Design the tread for the two drive wheels of a 3.27 kg household robot; 400,000 a year. It goes on an ABS rim 15 mm wide, 59.7 mm across at the closed face, where its edge is rounded to 1 mm, and 60 mm at the open edge, whose edge faces are free down to 28.6 mm radius on both sides. The axle runs 35 mm above the floor. The wheel housing leaves a radius of 36.7 mm, and 2 mm beyond the rim on each side. Each wheel carries up to 20 N and passes up to 0.8 N·m, on wet hard floors, on rugs, and against the edge of 15 mm door sills.

At peak torque the rim must pass 0.8 / 0.03 = 27 N to the tyre without slip, and the tread must hold on floors and sills. A soft TPE grips, and it can be moulded straight over the ABS rim, which saves fitting and glue. The rim is smooth, so the TPE must be a grade that bonds to ABS; over the rim's 2,800 mm² the 27 N is then a shear of only 0.01 N/mm².

The tyre also wraps 1 mm round both edges of the rim, down to 28.6 mm radius. It therefore cannot walk off sideways when the robot turns on the spot. That makes it 17 mm wide, with 1 mm left to the housing on each side.

Lugs reach the 35 mm radius and stand 1.8 mm above a band about 3.2 mm thick. Each is about 6.6 mm long at its tip, with 4.4 mm gaps that can hook on a sill's edge. There are two rows of 20, staggered by half a pitch, so a new lug meets the floor every 9° and the wheel runs more smoothly. The rows meet at mid-width, where the mould parts, and each half draws its own row.

CAD program (FreeCAD, mm):

```python
"""Tyre. Moulded over the wheel's rim and round its edges."""

import math
import FreeCAD as App
import Part
from FreeCAD import Vector

TYRE_R = 35
TYRE_W = 17
RIM_OUT_R = 30
LUGS = 20


def polar(r, angle, z=0.0):
    return Vector(r * math.cos(math.radians(angle)), r * math.sin(math.radians(angle)), z)


RIM = [(3.45, 1), (RIM_OUT_R - 0.15, 1, 1), (RIM_OUT_R, TYRE_W - 1)]
TYRE_LIP_R = RIM_OUT_R - 1.4

pitch = 360 / LUGS

# the rim's rounded lower corner
corner = Vector(RIM[1][0], 0, RIM[1][1])
radius = RIM[1][2]
foot = Vector(TYRE_LIP_R, 0, RIM[0][1])
top = Vector(RIM[2][0], 0, RIM[2][1])
u = (top - corner).normalize()
v = (foot - corner).normalize()
half = u.getAngle(v) / 2
run = radius / math.tan(half)
arc_start = corner + u * run
arc_mid = corner + (u + v).normalize() * (radius / math.sin(half) - radius)
arc_end = corner + v * run

section = Part.makePolygon([
    arc_end,
    foot,
    Vector(TYRE_LIP_R, 0, 0),
    Vector(TYRE_R - 1.8, 0, 0),
    Vector(TYRE_R - 1.8, 0, TYRE_W),
    Vector(TYRE_LIP_R, 0, TYRE_W),
    Vector(TYRE_LIP_R, 0, RIM[2][1]),
    top,
    arc_start,
])
arc = Part.Arc(arc_start, arc_mid, arc_end).toShape()
tyre = Part.Face(Part.Wire(section.Edges + [arc])).revolve(Vector(0, 0, 0), Vector(0, 0, 1), 360)
# the seam goes where lugs cover it over the full width
tyre.rotate(Vector(0, 0, 0), Vector(0, 0, 1), pitch / 4)


def lug(a, z):
    points = [polar(r, a + part * pitch, z) for r, part in ((TYRE_R - 2.3, -0.36), (TYRE_R, -0.3), (TYRE_R, 0), (TYRE_R, 0.3), (TYRE_R - 2.3, 0.36))]
    return Part.Face(Part.makePolygon(points + [points[0]])).extrude(Vector(0, 0, TYRE_W / 2))


lugs = [lug(k * pitch, 0) for k in range(LUGS)]
lugs += [lug((k + 0.5) * pitch, TYRE_W / 2) for k in range(LUGS)]

result = tyre.multiFuse(lugs).removeSplitter()
Part.show(result)
```
